For servicing the radiator, the bulldozer has a small platform with a handrail and a lower foothold on its right side, and our 1:87 model shows it, 20,000 a year. The radiator guard's side is flat, with two 1.3 mm holes; take the rear one as datum and the other lies 2.8 mm ahead. A bracket 4.8 mm long sticks out 6.3 mm from the side, starts 0.6 mm behind the datum and has its top 0.8 mm below it. A lift cylinder rocks above, on a pin 0.8 mm ahead and 6.1 mm up; it takes the space up to 5.3 mm out from the side, and at step height stays at least 5.4 mm ahead of the datum. The track passes about 9 mm below. Fingers will touch the rail.

Platform, foothold and handrail are thin and seen from all sides, so they are one moulding in black ABS, coloured through, which also gives a little when touched.

The platform is 1.4 mm thick and rests just above the bracket, which carries it. Two 1.1 mm pegs, 1.2 mm long, enter the guard's holes; two of them keep it from turning while the glue sets. It ends 4.1 mm ahead of the datum at the guard, and its edge board at 4.7 mm, so the cylinder passes in front.

The handrail stands 6.5 mm out from the side, beyond the cylinder's 5.3 mm. It is a 1.2 mm bar, 11 mm above the datum, with one rung across. The foothold is an open loop that hangs behind the platform to 4.3 mm below the datum, well above the track.

Rail and foothold lie in one plane, where the mould can part through the middle of the bars.

The part in OpenSCAD (millimetres):

```openscad
/*
Service step right.

x is forward, y to the machine's left, z up. The datum, the rear hole in the guard's side, lies at (51.2, -9.4, 26).
The step is drawn on the left, where the guard's side (the hull) is at y = 9.4, and mirrored to the right at the end.
*/

$fn = 96;
eps = 0.01;

DRAFT = 1;
BAR = 1.2;
RUNG = 1.15;
PEG = 1.1;
HULL_Y = 9.4;
STEP_PEGS = [[51.2, 26], [54, 26]];
STEP_Y = 15.9;

TREAD = [6.1, 2.2, 1.5];
TREAD_FILLET = 0.2;

// Rail, in (x, z)
BEND = 0.8;
points = [[51.3, 27], [51.9, 37], [55.9, 37], [55.2, 27]];

// Draws in (x, z) at the given y, facing the hull.
module across(y) {
    translate([0, y, 0]) rotate([90, 0, 0]) children();
}

module rounded(r) {
    offset(r = r) offset(delta = -r) children();
}

module arm() {
    size = [5.4, 1.4];
    length = STEP_Y - HULL_Y;
    inset = length * tan(DRAFT);
    across(STEP_Y)
        translate([52.7, 26, 0])
            linear_extrude(length, scale = [1 - 2 * inset / size.x, 1 - 2 * inset / size.y])
                square(size, center = true);
}

// Section of the tread, with its outer face on the x axis
module tread_section(width) {
    r = TREAD_FILLET;
    hull() {
        for (s = [-1, 1])
            translate([s * (width / 2 - r), r]) circle(r);
        translate([-width / 2, r]) square([width, TREAD.z - r]);
    }
}

module tread() {
    across(STEP_Y + 0.8)
        translate([52.85, 26.4, 0])
            intersection() {
                rotate([90, 0, 0])
                    linear_extrude(TREAD.y + 1, center = true) tread_section(TREAD.x);
                rotate([90, 0, 90])
                    linear_extrude(TREAD.x + 1, center = true) tread_section(TREAD.y);
            }
}

module plate_outline() {
    polygon([[46, 26.8], [44.8, 21.7], [48.8, 21.7], [50.2, 26.8]]);
}

module plate() {
    across(STEP_Y + 0.65)
        linear_extrude(1.3) {
            rounded(0.6) plate_outline();
            // The corner at the tread stays sharp
            intersection() {
                plate_outline();
                translate([49, 25]) square(2);
            }
        }
}

module window() {
    across(STEP_Y + 1)
        linear_extrude(2)
            rounded(0.3)
                polygon([[46.8, 25.2], [46.3, 22.9], [47.9, 22.9], [48.5, 25.2]]);
}

// Direction of the rail from point i to the next
function heading(i) =
    let (d = points[i + 1] - points[i]) atan2(d.y, d.x);

function turn(i) = heading(i - 1) - heading(i);

// Distance from point i to where its bend begins
function setback(i) =
    i == 0 || i == len(points) - 1 ? 0 : BEND * tan(turn(i) / 2);

// A round bar through points, with bends of radius 0.8
module rail() {
    across(STEP_Y) {
        for (i = [0 : len(points) - 2])
            translate(points[i])
                rotate([0, 0, heading(i)])
                    translate([setback(i) - eps, 0, 0])
                        rotate([0, 90, 0])
                            cylinder(
                                d = BAR,
                                h = norm(points[i + 1] - points[i])
                                    - setback(i) - setback(i + 1) + 2 * eps
                            );
        for (i = [1 : len(points) - 2])
            translate(points[i])
                rotate([0, 0, heading(i - 1)])
                    translate([-setback(i), -BEND, 0])
                        rotate([0, 0, 90 - turn(i)])
                            rotate_extrude(angle = turn(i))
                                translate([BEND, 0]) circle(d = BAR);
    }
}

module rung() {
    translate([51.6, STEP_Y, 31.7])
        rotate([0, 90, 0]) cylinder(d = RUNG, h = 3.9);
}

module pegs() {
    across(HULL_Y)
        for (p = STEP_PEGS)
            translate([p.x, p.y, -eps]) cylinder(d = PEG, h = 1.2 + eps);
}

module step() {
    union() {
        arm();
        tread();
        difference() {
            plate();
            window();
        }
        rail();
        rung();
        pegs();
    }
}

mirror([0, 1, 0]) step();
```
